- Guides motor leads past a spinning rotor: three of Ø1.5 and a pair of Ø0.6, from the winding in front to the driver behind. They carry plugs already, so they must be laid in, not threaded.
- Datum: the rear face of the barrel round it; distances run forward, radii from the motor's axis.
- The Ø95 rotor spins from 2.5 to 24 mm.
- The barrel slides over the part, with a slot 13 mm wide out to radius 51, its corners rounded to 2.2 mm.
- In front, a cap's flat face at 35 mm, which may be drilled. Inside it the cap's Ø96.46 spigot reaches back to 33.5 mm.
- Behind, the rear cap has a slot 13 mm wide from radius 34.5 to 51, between -5.5 and 1.5 mm, its corners rounded to 2.5 mm. The leads turn inward through it and must not touch the rotor.
- Warm, up to about 95 °C. 1,500 a year.

Only 3.5 mm lies between rotor and slot floor, so the part is a thin floor with ribs. The floor is 0.85 mm thick and stays 0.8 mm off the rotor. Four grooves 1.5 mm wide, at 2.3 mm pitch, open outward. Each phase lead has its own, and the thermistor's pair shares the fourth. The barrel closes them when it slides on.

In front of 24.6 mm the floor is cut away over the grooves' width, so the leads can arch over the rotor's edge and drop in. At the rear a tongue 1.2 mm thick reaches in to radius 34.7. It shuts the rear cap's slot against the rotor, 1 mm away, and the leads turn inward behind it.

Two Ø1.6 pegs press into the front cap and hold the duct while the leads are laid.

So much fine detail suits moulding. PBT-GF30 insulates and stands the heat. The grooves face the way the mould opens.

The model, in CadQuery:

```python
"""Lead duct. It lies along +X from the axis: its floor between the leads and the rotor, its pegs in the front cap, its tongue in the rear cap's slot."""

import math

import cadquery as cq

lead_in = 0.3
barrel_l = 35
lead_d = 1.5
lead_r = 49.9
lead_pitch = 2.3
lead_offsets = [(k - 1.5) * lead_pitch for k in range(4)]  # W, V, U, thermistor
duct_w, duct_back, duct_corner, duct_bore, duct_floor_end, duct_play = 12, 50.8, 1.2, 96.6, 24.6, 0.2
groove_floor = lead_r - lead_d / 2
peg_d = 1.6
peg_l = 2.5
peg_pitch = 10.2
tongue_t, tongue_draft, tongue_corner = 1.2, 0.5, 1.6  # the tongue shuts the rear cap's window against the rotor
spigot_l = 1.5
lead_slot_start, lead_slot_depth = 34.5, 7  # the motor's plug passes through it
lead_slot_z = spigot_l - lead_slot_depth

peg_places = [(groove_floor, way * peg_pitch / 2) for way in (-1, 1)]
duct_start, tongue_z = lead_slot_z + duct_play, spigot_l - tongue_t


def duct_grooves():
    """The room for the leads: a groove for each, and an open way at both ends where they bend inward."""
    open_w = lead_offsets[-1] - lead_offsets[0] + lead_d
    room = (
        cq.Workplane("XY", origin=(0, 0, duct_start))
        .pushPoints([(groove_floor, v) for v in lead_offsets])
        .box(duct_w, lead_d, barrel_l - duct_start, centered=(False, True, False))
    )
    for start, end in ((duct_start, tongue_z), (duct_floor_end, barrel_l)):
        way = cq.Workplane("XY", origin=(lead_r, 0, start)).box(
            duct_w, open_w, end - start, centered=(True, True, False)
        )
        room = room.union(way)
    return room


side = duct_w / 2
bore_x = math.sqrt((duct_bore / 2) ** 2 - side**2)  # where the bore meets the duct's sides

section = (
    cq.Workplane("XY", origin=(0, 0, duct_start))
    .moveTo(bore_x, -side)
    .lineTo(duct_back - duct_corner, -side)
    .lineTo(duct_back, -side + duct_corner)
    .lineTo(duct_back, side - duct_corner)
    .lineTo(duct_back - duct_corner, side)
    .lineTo(bore_x, side)
    .threePointArc((duct_bore / 2, 0), (bore_x, -side))
    .close()
)

tongue = (
    cq.Workplane("ZY", origin=(duct_bore / 2, 0, tongue_z + tongue_t / 2))
    .rect(tongue_t, duct_w)
    .extrude(duct_bore / 2 - lead_slot_start - duct_play, taper=tongue_draft)
    .faces("<X")
    .edges("|Z")
    .chamfer(tongue_corner)
)

pegs = (
    cq.Workplane("XY", origin=(0, 0, barrel_l))
    .pushPoints(peg_places)
    .circle(peg_d / 2)
    .extrude(peg_l)
    .faces(">Z")
    .edges()
    .chamfer(lead_in)
)

duct = section.extrude(barrel_l - duct_start).union(tongue).cut(duct_grooves()).union(pegs)

result = duct
```
